A glass manipulator carries its control cabinet, about 80 kg with batteries, on a shelf between two upright base plates 736 mm apart. Measure forward from the cabinet's back and sideways from the middle of the base. The cabinet is 600 wide and 226 deep, with its centre 43 left. Four M5 screws hold it, 40 and 190 forward and 286 to each side of its centre. An M8 tie rod passes 96 forward on that centre. A cable opening of 30 × 110 lies 204 forward, 123 right. Four 8 mm hoses pass in a row at 14 mm pitch, its middle 146 forward, 324 right. A pin with a 28 mm head must drop through 62 forward, on the middle. A carriage's screw heads pass 44 mm below the shelf's top. Allow for 3 g on rough ground, outdoors. Twelve are needed a year.

The shelf spans 736 mm and is held only at its ends, so stiffness decides. Were those ends free to turn, a flat 5 mm plate would sag about 7 mm under the resting cabinet. A front lip folded down to 34 mm makes the section roughly fifteen times stiffer, but it holds up only the front edge, and the cabinet stands on the back 226 mm. There the welded ends do the work: taken alone, as a flat strip with fixed ends, that part sags about 2 mm. The lip still leaves 10 mm over the passing screw heads.

I cut it by laser from 5 mm S355 and fold it once, with an inside radius of 8 mm. It is then welded to the two base plates, with a fillet above and below, so that the ends cannot turn. At 3 g the back strip sees about 190 MPa beside the hose window, against a yield of 355 MPa.

The four cabinet holes are tapped M5 straight into the plate, so no nuts are needed underneath. The hoses get a window of 70 × 40 mm and the cables one of 30 × 110, both with round corners that take a rubber edge. A 32 mm hole lets the headed pin through, and a 9 mm hole takes the tie rod.

The model, in FreeCAD:

```python
"""Cabinet shelf.

x runs backward from the front of the base, and the cabinet's back is at x = 997; y runs to the right from the middle.
z = 0 is the underside of the plate, and the lip points down.
"""

import math

import FreeCAD as App
import Part
from FreeCAD import Vector

CLEAR = {3: 3.4, 4: 4.5, 5: 5.5, 6: 6.6, 8: 9, 10: 11, 12: 13.5, 16: 17.5}
BASE_Y = 368
SHELF_X = (674, 997)
SHELF_T = 5
SHELF_R = 8
SHELF_LIP = 34
HOSE_HOLE, CABLE_HOLE = (851, 316, 70, 40), (793, 123, 30, 110)  # x, y and size, through the shelf
PIN_HEAD = (28, 4)
LEDGE_PIN_X = 935
CABINET_Y = -43
CABINET_X = SHELF_X[1]
CABINET_SCREWS = [(x, y) for x in (-190, -40) for y in (-286, 286)]  # x from the back
BATTERY_AT = (-96, 140)


def holes(points, d):
    return [Part.makeCylinder(d / 2, 200, Vector(x, y, -100)) for x, y in points]


def window(x, y, length, width, radius=10):
    opening = Part.makeBox(length, width, 200, Vector(x - length / 2, y - width / 2, -100))
    upright = [e for e in opening.Edges if e.BoundBox.ZLength > 100]
    return opening.makeFillet(radius, upright)


def make_cabinet_shelf():
    front, back = SHELF_X
    outer = SHELF_R + SHELF_T
    bend_x, bend_z = front + outer, -SHELF_R
    bottom = SHELF_T - SHELF_LIP
    c = math.sqrt(0.5)

    def point(x, z):
        return Vector(x, -BASE_Y, z)

    section = [
        Part.LineSegment(point(back, 0), point(back, SHELF_T)),
        Part.LineSegment(point(back, SHELF_T), point(bend_x, SHELF_T)),
        Part.Arc(
            point(bend_x, SHELF_T),
            point(bend_x - outer * c, bend_z + outer * c),
            point(front, bend_z),
        ),
        Part.LineSegment(point(front, bend_z), point(front, bottom)),
        Part.LineSegment(point(front, bottom), point(front + SHELF_T, bottom)),
        Part.LineSegment(point(front + SHELF_T, bottom), point(front + SHELF_T, bend_z)),
        Part.Arc(
            point(front + SHELF_T, bend_z),
            point(bend_x - SHELF_R * c, bend_z + SHELF_R * c),
            point(bend_x, 0),
        ),
        Part.LineSegment(point(bend_x, 0), point(back, 0)),
    ]
    wire = Part.Wire([s.toShape() for s in section])
    shelf = Part.Face(wire).extrude(Vector(0, 2 * BASE_Y, 0))

    cuts = [window(*HOSE_HOLE), window(*CABLE_HOLE)]
    cuts += holes([(LEDGE_PIN_X, 0)], PIN_HEAD[0] + 4)  # the way in for the headed pin
    cuts += holes([(CABINET_X + x, CABINET_Y + y) for x, y in CABINET_SCREWS], 5)
    cuts += holes([(CABINET_X + BATTERY_AT[0], CABINET_Y)], CLEAR[8])
    return shelf.cut(cuts)


result = make_cabinet_shelf()
Part.show(result)
```
